This is the outer body of a folding propeller blade for a crop-spraying drone. Two blades make a rotor that turns anticlockwise seen from above and must lift 213 N in hover at 2,480 rpm and 343 N at 3,100 rpm. The blade swings on a bronze bush, 12 mm outside and 14 mm long, 40 mm from the rotor's axis, and its flanks stop against a hub block whose face is 19.2 mm from the pivot. Inside lies a finished core: a 5 mm aluminium tang with ten 5 mm holes, in a spar of PA6-GF30 that is 7 mm thick at the root and ends 470 mm from the pivot. The blade pulls outward with about 7.3 kN. Seen from above, the aircraft's covers come within 686 mm of the rotor's axis. Rain, drift and sun act on it; 2,000 a year.

I mould this body over the spar in the same PA6-GF30, so that the two fuse, and afterwards swell and shrink alike with damp and heat. Over the tang the spar leaves a skin of 2 to 4 mm on each face, where a solid 14 mm root would void. Nylon also fills the tang's ten holes as rivets: 7,300 N / (20 × 19.6 mm²) = 19 MPa of shear.

The tip lies 560 mm from the pivot, so the rotor is 1.2 m across and clears the covers by 86 mm. The chord is widest, 82 mm, between 165 and 235 mm out. Pitch falls from 17° to 6° at the tip, because the tip moves faster.

The section is thickest at a quarter of the chord, which brings its mass near its lift and resists flutter. The eye has a radius of 19 mm and turns clear of the hub block; the flanks beyond it stand 0.3 mm wider and stop against the block. Twelve small openings, six on each face, show where the spar's pips centred it in the mould. Strength when moist is still to be tested.

The model, in CadQuery:

```python
"""Blade ccw."""

import math
import cadquery as cq

SIDES = (1, -1)


def sin(degrees):
    return math.sin(math.radians(degrees))


def cos(degrees):
    return math.cos(math.radians(degrees))


def tan(degrees):
    return math.tan(math.radians(degrees))


def paired(points):
    """Points and their mirror images across x = 0."""
    return [*points, *[(-x, *rest) for x, *rest in reversed(points) if x]]


BLADE_BUSH = 12
BLADE_ROOT_R = 19
BLADE_ROOT_T = 14
BLADE_ROWS = [  # station from the pivot, chord, thickness, thickness of the edges, pitch
    (20, 2 * BLADE_ROOT_R + 0.6, BLADE_ROOT_T, BLADE_ROOT_T, 0), (46, 40, 13, 10, 0), (75, 52, 11.5, 2.4, 11), (115, 71, 11, 1.2, 17), (165, 82, 10.5, 1.2, 16),
    (235, 82, 9.5, 1.1, 13), (310, 74, 8, 1, 11), (390, 63, 6.4, 1, 9), (470, 50, 4.6, 1, 8), (520, 39, 3.4, 1, 7), (546, 27, 2.7, 1, 6), (560, 12, 2, 1, 6)]
SPAR_R, SPAR_T = 15, 7  # the first shot of a blade
TANG_L = BLADE_ROWS[1][0]
TANG_T = 5
RIVET_D = 5
RIVET_HEAD = 6
RIVETS = [(x, k * 6.5) for x in range(13, 42, 7) for k in SIDES]
PIP_D, PIPS_X, GATE_PAD = 3.6, range(120, 461, 68), (2.4, 1, 3)
SPAR_ROWS = [  # at the blade's stations: the shares of its chord that the spar lies between, thickness, thickness of the edges
    (0.1, 0.9, SPAR_T, SPAR_T), (0.08, 0.92, 6.2, 6.2), (0.06, 0.83, 5, 1.5), (0.05, 0.72, 4.8, 1.5), (0.05, 0.68, 4.4, 1.5), (0.05, 0.64, 3.6, 1.5), (0.07, 0.58, 2.6, 1.5),
    (0.12, 0.5, 2, 1.5), (0.18, 0.38, 1.6, 1.5)]
AEROFOIL = [(0, 0), (0.04, 0.5), (0.12, 0.84), (0.26, 1), (0.5, 0.74), (0.7, 0.4), (0.87, 0.15), (1, 0)]  # share of the chord, share of the thickness


def blade_edges(row, hand):
    """The middles of the leading and the trailing edge."""
    x, chord, *_, pitch = row
    return [cq.Vector(x, hand * k * chord / 2 * cos(pitch), k * chord / 2 * sin(pitch)) for k in SIDES]


def blade_sections(hand):
    return [(*blade_edges(row, hand), *row[2:4]) for row in BLADE_ROWS]


def spar_sections(hand):
    """Beyond the tang they follow the blade's camber."""
    return [(*[lead + (trail - lead) * s + cq.Vector(0, 0, 0.1 * (thickness - edge) if lead.x > TANG_L else 0) for s in row[:2]], *row[2:])
            for (lead, trail, thickness, edge), row in zip(blade_sections(hand), SPAR_ROWS)]


def aerofoil(lead, trail, thickness, edge):
    """Two skins, joined by edges that are drafted from their middles."""
    draft = (trail - lead).normalized() * (edge / 2 * tan(1))
    upper, lower = ([lead + draft + (trail - lead - draft * 2) * s + cq.Vector(0, 0, k * edge / 2 + share * f * (thickness - edge)) for s, f in AEROFOIL]
                    for k, share in ((1, 0.66), (-1, -0.34)))
    skins = [cq.Edge.makeSpline(points, parameters=[s ** 0.8 for s, _ in AEROFOIL]) for points in (upper, lower)]
    return cq.Wire.assembleEdges([
        skins[0], cq.Edge.makeLine(upper[-1], trail), cq.Edge.makeLine(trail, lower[-1]),
        skins[1], cq.Edge.makeLine(lower[0], lead), cq.Edge.makeLine(lead, upper[0])])


def blade_body(sections, eye, ruled=False):
    """Along x from its pivot, through the sections; eye is the radius about the pivot."""
    lead, _, thickness, _ = sections[0]

    def side(r):
        return [(r - thickness / 2 * tan(1), -thickness / 2), (r, 0), (r - thickness / 2 * tan(1), thickness / 2)]

    root = (
        cq.Workplane("YZ")
        .polyline([(0, -thickness / 2), *side(eye), (0, thickness / 2)]).close()
        .revolve(180, (0, 0, 0), (0, 1, 0))
    )
    neck = (  # a blade's flanks stop against the hub
        cq.Workplane("YZ")
        .polyline(paired(side(eye))).close()
        .workplane(offset=lead.x)
        .polyline(paired(side(abs(lead.y)))).close()
        .loft(ruled=True)
    )
    return root.union(neck).union(cq.Solid.makeLoft([aerofoil(*section) for section in sections], ruled))


BUSH_SEAT = cq.Workplane("XY").cylinder(2 * BLADE_ROOT_T, BLADE_BUSH / 2)
RIVET_HALF = [(0, SPAR_T / 2), (RIVET_HEAD / 2, SPAR_T / 2), (RIVET_HEAD / 2, TANG_T / 2), (RIVET_D / 2, TANG_T / 2)]
RIVET = (
    cq.Workplane("XZ")
    .polyline([*RIVET_HALF, *[(r, -z) for r, z in reversed(RIVET_HALF)]]).close()
    .revolve(360, (0, 0, 0), (0, 1, 0))
)
RIVET_PINS = cq.Workplane("XY").pushPoints(RIVETS).eachpoint(lambda loc: RIVET.val().moved(loc))


def pips(hand):
    """Pins on both faces of the spar. They reach the walls of the second mould, and hold the spar in its middle."""
    middles, centres = [(lead + trail) * 0.5 for lead, trail, *_ in spar_sections(hand)], []
    for x in PIPS_X:
        a, b = next((a, b) for a, b in zip(middles, middles[1:]) if a.x <= x < b.x)
        centres.append(a + (b - a) * ((x - a.x) / (b.x - a.x)))
    return cq.Workplane("XY").pushPoints(centres).cylinder(24, PIP_D / 2, combine=False)


def gate_pad(hand):
    """On the spar's trailing edge, just beyond the tang; the gate is cut off at its face."""
    return cq.Workplane("XY").box(*GATE_PAD).translate(spar_sections(hand)[1][1] + cq.Vector(2, 0, 0))


hand = 1

# Moulded over a spar of the same nylon, so that neither shot is thick enough to sink or void
result = (
    blade_body(blade_sections(hand), BLADE_ROOT_R)
    .cut(blade_body(spar_sections(hand), SPAR_R, ruled=True))
    .cut(BUSH_SEAT)
    .cut(gate_pad(hand))
    .cut(pips(hand))
    .union(RIVET_PINS)
)
```
